The front body of a barn washing robot is closed by a lift-off sheet metal lid, and this seal lies under the lid's rear edge where it crosses the top of a folded hoop. Its seat is the hoop's level top flange, 354 mm long, with a flat that begins 4 mm from the hoop's outer face and ends 26 mm from it; the sloping edges on either side have seals of their own. The folded sheets may be uneven by 1 mm, spray and disinfectant strike the joint daily at 1 to 55 °C, and 20 seals are needed each year.

A plain strip is enough, because the seat is flat and straight. EPDM stands water, disinfectant and ammonia, and it can be bonded to the flange so that it stays put when the lid comes off. At 20 a year the strip is laser cut from sheet; a moulded profile would need a tool.

The sheet is 4 mm thick, so the 1 mm of unevenness is a quarter of its thickness. The sheet has to be soft closed-cell EPDM sponge, which takes that squeeze at about 0.03 MPa, or 210 N over the whole strip. Solid EPDM would need at least 1 MPa, or 7 kN, and would hold the lid off the low spots. The strip is 20 mm wide on a 22 mm flat, leaving 1 mm on each side, so it neither climbs the bend nor hangs over the free edge. At 350 mm it stops 2 mm short of each end of the flange.

It does not turn the corners. A gap of about 14 mm, measured at the flanges, stays open between it and each sloping seal, and the lid has to lap over that.

CAD program (FreeCAD, mm):

```python
"""Peak seal."""

import FreeCAD as App
import Part
from FreeCAD import Vector


def seal(length, width):
    return Part.makeBox(length, width, 4, Vector(-length / 2, -width / 2, 0))


def make_peak_seal():
    return seal(350, 20)


result = make_peak_seal()
Part.show(result)
```
